A robot's forearm links its roll drive to its wrist's pitch drive. Datum: z is the roll axis; the pitch axis runs along y, through z = 295.

- Drive seats at z = 27.5 and y = 97.5: 63 mm pilot, 3 mm deep; eight M4 × 10 on 54 mm, first at 22.5°; 3 mm pin 19.5 mm out, towards +x and +z. An 80 mm bearing stands before each.
- A rubber lip wipes z = 2, from 123 to 132 mm diameter.
- Inner cover: edge at y = 92, z = 32; screws at x = ±35, z = 85, 205, 330.
- Outer cover: edge at y = 107, z = 20, heel at y = 70; M3 at x = ±42, z = 60, 150, 235, on y = 131.5.
- Wires cross between the drives; M3 tie saddles at y = 47, z = 95 and 185; plug pair near z = 140.
- 5 kg, 183 mm beyond the pitch axis; drive peaks 54 N m.
- 200 a year.

The wrist sits on the roll axis, so the forearm has to pass beside it: a foot across the roll axis, then a plate out to the pitch drive. That L, with a hollow inside, is a sand casting in A356; milling it from a block would waste most of the metal.

At worst the payload hangs √(183² + 110²) = 214 mm to one side of the plate and twists it with 5 × 9.81 × 0.214 = 10.5 N m. If something holds the wrist fast, the roll drive's peak twists the plate harder, with 54 N m. Between the covers I therefore cast a closed box with 4 mm walls, back to y = 131.5. A 125 × 30 mm window reaches the plug pair and gives the core a support.

The outline narrows from 136 to 124 mm. A 118 mm recess in the foot clears the bearing and leaves the lip its track, the sole, which is milled flat without draft: sand-cast skin would wear the rubber. Both seats are milled, with 4 mm decks, so the M4 × 10 screws reach 6 mm into the drives. A 20 mm hole in each deck passes the wires. Outer faces have 1° of draft from the middle.

CAD program (FreeCAD, mm):

```python
"""Forearm."""

import math
import FreeCAD as App
import Part
from FreeCAD import Vector

FOREARM = 295
LEAD_IN = 0.5
CLEAR = {2: 2.4, 2.5: 2.9, 3: 3.4, 4: 4.5, 5: 5.5, 8: 9}
LINK_PILOT = 3
DOWEL = 3


class SMALL:
    """One size of cartridge. z = 0 is the face that it is bolted on, +z points to its output, +x to its bus plugs.
    Bearings are (bore, outside, width), bolt circles (diameter, count, first angle), screws (thread, length)."""

    flange = 4
    roller = (47, 80, 17)
    output = 63
    output_thick = 6.5
    link = (54, 8, 22.5)
    link_screw = (4, 10)
    web = 4
    dowel = 19.5
    inner_top = flange + roller[2]
    face = inner_top + output_thick


class WRIST:
    legs = (70, 63, 23)


CORE_ROUND = 2.5


class FORE:
    foot = 136
    tip = 124
    sole = 2
    heel = 70
    draft = 1


INNER_SKIN, INNER_SEAM, OUTER_SEAM, OUTER_SKIN = (80, 45, 16), (92, 32, 26), (107, 20, 20), (134, FORE.sole, 22)


class SHELL:
    wall = 2.5


class BOX:
    inset = 7
    wall = 4
    nose = -34
    start = 66
    end = 250
    back = (OUTER_SKIN[0] - SHELL.wall, 9, 26)
    deck = (INNER_SEAM[0], 39.5, 30)
    window = (30, 125, 140)


class FORE_ROOM:
    recess = 118
    clear = 88
    way = 20
    spot = 66
    well = 8
    channel = 10
    port = (20, 42)
    exit = (18, 118)
    outer_screws = (42, (60, 150, 235))
    inner_screws = (35, (85, 205, 330))
    saddles = (95, 185)
    foot_saddle = 47
    foot_spots = (30, 26)


class SADDLE:
    hole = 7.5


def polar(diameter, count, first=0):
    """The centres of a bolt circle."""
    return [(diameter / 2 * math.cos(a), diameter / 2 * math.sin(a)) for a in (math.radians(first + 360 * k / count) for k in range(count))]


def polygon(points):
    return Part.Face(Part.makePolygon(points + [points[0]]))


def outline(corners):
    """Points (radius, z) of a turned section whose corners are (diameter, z) or (diameter, z, chamfer)."""
    spots, points = [Vector(c[0] / 2, 0, c[1]) for c in corners], []
    for k, corner in enumerate(corners):
        ways = [(spots[n % len(spots)] - spots[k]).normalize() * corner[2] for n in (k - 1, k + 1)] if len(corner) > 2 else [Vector()]
        points += [spots[k] + way for way in ways]
    return points


def turn(corners, on=App.Placement()):
    solid = polygon(outline(corners)).revolve(Vector(0, 0, 0), Vector(0, 0, 1), 360)
    return solid.transformed(on.toMatrix())


def level(z):
    return App.Placement(Vector(0, 0, z), App.Rotation())


def upright(y, z=0):
    """A plane that faces +y, with its x along the forearm."""
    return App.Placement(Vector(0, y, z), App.Rotation(Vector(0, 0, 1), Vector(1, 0, 0), Vector(0, 1, 0), "XYZ"))


def drill(on, spots, size, depth):
    """Holes from a plane; a negative depth goes along its normal."""
    holes = [Part.makeCylinder(size / 2, abs(depth), Vector(x, y, min(-depth, 0))) for x, y in spots]
    return Part.makeCompound([hole.transformed(on.toMatrix()) for hole in holes])


def slot(start, end, width):
    """A slot in XY between the centres of its round ends."""
    ahead = (end - start).normalize() * (width / 2)
    side = Vector(-ahead.y, ahead.x, 0)
    return Part.Face(Part.Wire([
        Part.LineSegment(start - side, end - side).toShape(),
        Part.Arc(end - side, end + ahead, end + side).toShape(),
        Part.LineSegment(end + side, start + side).toShape(),
        Part.Arc(start + side, start - ahead, start - side).toShape()]))


def bore(size, mouth, depth, lead=LEAD_IN):
    """The section of a bore with its lead-in; a negative depth goes up."""
    way = 1 if depth > 0 else -1
    return [(0, mouth), (size + 2 * lead, mouth), (size, mouth - way * lead), (size, mouth - depth), (0, mouth - depth)]


def link_seat(u, clear, mouth, seat):
    """The section of the room in a link that takes a drive's nose and centres on its output flange."""
    step = seat - LINK_PILOT
    return [(0, mouth), (clear, mouth), (clear, step), (u.output, step, LEAD_IN), (u.output, seat), (0, seat)]


CROWN = FORE.foot / 2 * math.tan(math.radians(FORE.draft))  # the casting's draft lifts its faces by this much at the parting
PITCH_AXIS = upright(0, FOREARM)
FOOT_DECK, PITCH_SEAT = SMALL.face + SMALL.web, WRIST.legs[0] + SMALL.face
BOX_BACK, BOX_FLOOR = upright(BOX.back[0]), upright(INNER_SEAM[0] + BOX.wall - 1.5)
BOX_DEPTH = BOX.back[0] - BOX_FLOOR.Base.y
FOOT_TAP, BOX_TAPS = (-SADDLE.hole, FORE_ROOM.foot_saddle), [(z, SADDLE.hole) for z in FORE_ROOM.saddles]
OUTER_SCREWS, INNER_SCREWS = ([(z, side * across) for z in along for side in (1, -1)] for across, along in (FORE_ROOM.outer_screws, FORE_ROOM.inner_screws))


def forearm_outline(inset=0):
    """All that lies within the forearm's tapered sides, round foot and round tip."""
    foot, tip = FORE.foot / 2 - inset, FORE.tip / 2 - inset
    lean = math.asin((foot - tip) / FOREARM)
    low, high = foot / math.cos(lean), (tip * math.cos(lean), FOREARM + tip * math.sin(lean))
    left, right = Vector(-high[0], 0, high[1]), Vector(high[0], 0, high[1])
    sides = Part.makePolygon([left, Vector(-low, 0, 0), Vector(low, 0, 0), right])
    top = Part.Arc(right, Vector(0, 0, FOREARM + tip), left).toShape()
    prism = Part.Face(Part.Wire(sides.Edges + [top])).extrude(Vector(0, OUTER_SKIN[0] + 2, 0))
    heel = Part.makeCone(low, high[0], high[1], Vector(0, 0, 0), Vector(0, 0, 1), 180)
    heel.rotate(Vector(0, 0, 0), Vector(0, 0, 1), 180)
    return prism.fuse(heel).removeSplitter()


def within(layer, grow=0, crown=0):
    """All that lies on the wrist's side of one layer of the L. The layer is moved outward by grow, and at the parting by crown more."""
    (y, z, radius), far = layer, 2 * FOREARM
    reach = FORE.foot - 10
    stations = [(x, grow + crown * (1 - 2 * abs(x) / FORE.foot)) for x in ((-reach, 0, reach) if crown else (-reach,))]
    wires = []
    for x, more in stations:
        diagonal = (radius + more) * math.sqrt(0.5)
        start, end = Vector(x, y - radius, z - more), Vector(x, y + more, z + radius)
        corner = Part.Arc(start, Vector(x, y - radius + diagonal, z + radius - diagonal), end).toShape()
        rest = Part.makePolygon([end, Vector(x, y + more, far), Vector(x, -far, far), Vector(x, -far, z - more), start])
        wires.append(Part.Wire([corner] + rest.Edges))
    if crown:
        return Part.makeLoft(wires, True, True)
    return Part.Face(wires[0]).extrude(Vector(2 * reach, 0, 0))


def heel_block(heel=FORE.heel, sole=FORE.sole):
    block = polygon([Vector(FORE.foot, -FORE.foot, sole), Vector(FORE.foot, heel - CROWN, sole), Vector(0, heel + CROWN, sole),
                     Vector(-FORE.foot, heel - CROWN, sole), Vector(-FORE.foot, -FORE.foot, sole)])
    return block.extrude(Vector(0, 0, INNER_SEAM[1] - sole))


def box_form(wall=0, stock=0):
    """The box and the foot's deck as cast, or with wall the room inside; stock is left on the back."""
    end = BOX.end - wall
    box = within((BOX.back[0] + stock, *BOX.back[1:]), -wall, 0 if wall else CROWN)
    box = box.cut(within(BOX.deck, wall, 0 if wall else -CROWN))
    box = box.common(forearm_outline(BOX.inset + wall))
    front = polygon([Vector(-FORE.foot, -FOREARM, 0), Vector(FORE.foot, -FOREARM, 0), Vector(FORE.foot, -FOREARM, end - CROWN),
                     Vector(0, -FOREARM, end + CROWN), Vector(-FORE.foot, -FOREARM, end - CROWN)])
    box = box.common(front.extrude(Vector(0, 2 * FOREARM, 0)))
    plan = polygon([Vector(-FORE.foot, FOREARM, 0), Vector(-FORE.foot, BOX.nose + CROWN, 0), Vector(0, BOX.nose - CROWN, 0),
                    Vector(FORE.foot, BOX.nose + CROWN, 0), Vector(FORE.foot, FOREARM, 0)])
    return box.common(plan.extrude(Vector(0, 0, FOREARM))).removeSplitter()


def box_window():
    wide, long, along = BOX.window
    half = (long - wide) / 2
    return slot(Vector(along - half, 0, 0), Vector(along + half, 0, 0), wide)


def box_room():
    room = box_form(BOX.wall)
    room = room.common(Part.makeBox(2 * FORE.foot, FORE.foot, 2 * FOREARM, Vector(-FORE.foot, BOX.start, 0)))
    room = room.removeSplitter().Solids[0]
    sides = sorted(room.Faces, key=lambda f: f.CenterOfMass.x)
    return room.makeFillet(CORE_ROUND, sides[0].Edges + sides[-1].Edges)


def forearm_blank(stock=2):
    """The casting's outside: the band that shows between the covers, the foot, and the box."""
    blank = within(OUTER_SEAM, crown=CROWN).fuse(heel_block()).removeSplitter()
    blank = blank.cut(within(INNER_SEAM, crown=-CROWN))
    blank = blank.common(forearm_outline())
    return blank.fuse(box_form(stock=stock)).removeSplitter()  # the pattern's wax fillets round the box's root are not drawn


def foot_channel():
    """It leads the harness from the roll axis to its saddle."""
    return slot(Vector(0, 0, 0), Vector(0, FORE_ROOM.foot_saddle, 0), FORE_ROOM.channel)


FOOT_SPOTS, DECK_RISE = [(0, 0), (0, FORE_ROOM.foot_saddle)], BOX.deck[1] + 2 - FOOT_DECK
PORT_DEPTH = BOX.back[0] - FORE_ROOM.foot_saddle

(port, port_height), (way_out, way_out_at) = FORE_ROOM.port, FORE_ROOM.exit
foot_deck, pitch_deck = level(FOOT_DECK), upright(PITCH_SEAT + SMALL.web, FOREARM)

forearm = forearm_blank()
forearm = forearm.cut(Part.makeBox(2 * FORE.foot, FORE.foot, 2 * FOREARM, Vector(-FORE.foot, BOX.back[0], 0)))
forearm = forearm.cut(box_room())
forearm = forearm.cut(box_window().extrude(Vector(0, 0, -BOX_DEPTH)).transformed(BOX_BACK.toMatrix()))
forearm = forearm.cut(turn(link_seat(SMALL, FORE_ROOM.recess, 0, SMALL.face)))
forearm = forearm.cut(turn(link_seat(SMALL, FORE_ROOM.clear, INNER_SKIN[0], PITCH_SEAT), PITCH_AXIS))
forearm = forearm.cut(foot_channel().extrude(Vector(0, 0, DECK_RISE)).transformed(foot_deck.toMatrix()))
for spot, size in zip(FOOT_SPOTS, FORE_ROOM.foot_spots):
    forearm = forearm.cut(drill(foot_deck, [spot], size, -DECK_RISE))
forearm = forearm.cut(drill(foot_deck, polar(*SMALL.link), FORE_ROOM.well, -DECK_RISE))
forearm = forearm.cut(drill(pitch_deck, [(0, 0)], FORE_ROOM.spot, -10))
for deck in (foot_deck, pitch_deck):
    forearm = forearm.cut(turn(bore(FORE_ROOM.way, 0, SMALL.web, 1), deck))
    forearm = forearm.cut(drill(deck, polar(*SMALL.link), CLEAR[SMALL.link_screw[0]], SMALL.web))
    forearm = forearm.cut(drill(deck, [(SMALL.dowel, 0)], DOWEL + 0.1, SMALL.web))
forearm = forearm.cut(drill(BOX_BACK, [(port_height, 0)], port, PORT_DEPTH))
forearm = forearm.cut(drill(level(BOX.end + 2), [(0, way_out_at)], way_out, BOX.wall + 4))
forearm = forearm.cut(drill(foot_deck, [FOOT_TAP], 3, SMALL.web + LINK_PILOT))
forearm = forearm.cut(drill(BOX_BACK, INNER_SCREWS, FORE_ROOM.well, BOX_DEPTH))
forearm = forearm.cut(drill(BOX_FLOOR, INNER_SCREWS, CLEAR[3], BOX.wall))
forearm = forearm.cut(drill(BOX_FLOOR, BOX_TAPS, 3, BOX.wall + 1))
forearm = forearm.cut(drill(BOX_BACK, OUTER_SCREWS, 3, BOX.wall + 1))

result = forearm.removeSplitter()
Part.show(result)
```
